Last gear in a toy's clockwork, spinning at up to 3,000 rpm. A crown wheel with 24 teeth drives it, and it must turn three times as fast.

Datum: the pinion's inner end face, with distances along its shaft towards the front.

- The crown wheel's teeth stand on a 6.0 mm radius, at a pitch of 1.57 mm (module 0.5). They point at the shaft, are 0.8 mm wide and taper to 0.2 mm. Their tips stop 1.6 mm from the shaft's axis, and their faces lie between 1.15 and 1.65 mm.
- The shaft has a knurled seat, 1.3 mm over the knurl, that ends at a shoulder at 3.7 mm.
- A bearing's inner rim, 2.9 mm across, begins at 3.9 mm. The pinion limits the shaft's outward float against it.

The shaft floats 0.2 mm either way. Torque is about 2 N mm. It should run quietly with little oil. 50,000 a year.

Eight leaves of module 0.5 give the ratio. With so few, the leaves would be thin at the root, so they are shifted out by 0.3 module; the tips then measure 5.2 mm across.

Acetal runs quietly on steel teeth, and 2 N mm at the 2 mm pitch radius is only about 1 N. At this volume it is moulded, parted between leaves and hub.

The leaves are 2 mm long. The crown's faces end at 1.65 mm, so they stay covered when the shaft floats by 0.2 mm. The gaps go down to the 2.9 mm hub, which leaves the crown's tips 0.15 mm of clearance.

The hub carries on to 3.7 mm, where it meets the shaft's shoulder. Its end then stands 0.2 mm from the bearing's rim and takes the outward thrust. The 1.2 mm bore is pressed over the 1.3 mm knurl, so no key or glue is needed.

CAD program (CadQuery, mm):

```python
"""Output pinion."""

from math import acos, cos, degrees, pi, radians, sin, tan
import cadquery as cq

FLOAT = 0.2
MODULE = 0.5
OUTPUT_LEAVES = 8
PRESSURE_ANGLE, SHIFT, BACKLASH = 20, 0.3, 0.05  # pinions are shifted out and wheels in; backlash on each
LEAF_ADDENDUM = 0.9  # in modules; it leaves the pinions' leaves a land
FRAME_T = 0.7
FRONT = 29.5
STAKE_H = 0.3
OUTPUT_X, OUTPUT_FACE, OUTPUT_HUB_D, OUTPUT_BORE = 24.6, 2, 2.9, 1.2  # a fork backs the pinion in the gap behind it while the shaft is pressed in


def polar(r, angle):
    return r * cos(radians(angle)), r * sin(radians(angle))


def toothed(module, teeth, shift, face, addendum=1, deeper=0):
    """An involute wheel, with a tooth on +x."""
    pressure, pitch = radians(PRESSURE_ANGLE), module * teeth / 2
    base, root, tip = pitch * cos(pressure), pitch + module * (shift - 1.25) - deeper, pitch + module * (shift + addendum)
    thickness = module * (pi / 2 + 2 * shift * tan(pressure)) - BACKLASH

    def flank(r, side):
        roll = acos(min(base / r, 1))
        return polar(r, side * degrees(thickness / 2 / pitch + tan(pressure) - pressure - tan(roll) + roll))

    start = max(root, base)
    middle = (start + tip) / 2
    tooth = (
        cq.Workplane("XY")
        .moveTo(*flank(root - module, -1))
        .lineTo(*flank(start, -1))
        .threePointArc(flank(middle, -1), flank(tip, -1))
        .lineTo(*flank(tip, 1))
        .threePointArc(flank(middle, 1), flank(start, 1))
        .lineTo(*flank(root - module, 1))
        .close()
        .extrude(face)
    )
    wheel = cq.Workplane("XY").circle(root).extrude(face)
    for i in range(teeth):
        wheel = wheel.union(tooth.rotate((0, 0, 0), (0, 0, 1), i * 360 / teeth))
    return wheel


OUTPUT_TO = FRONT - FRAME_T - STAKE_H - FLOAT

# its gaps go down to the hub, clear of the crown's tips
pinion = toothed(MODULE, OUTPUT_LEAVES, SHIFT, OUTPUT_FACE, LEAF_ADDENDUM, deeper=FLOAT)
hub = cq.Workplane("XY").circle(OUTPUT_HUB_D / 2).extrude(OUTPUT_TO - OUTPUT_X)
bore = cq.Workplane("XY").circle(OUTPUT_BORE / 2).extrude(OUTPUT_TO - OUTPUT_X)

result = pinion.union(hub).cut(bore)
```
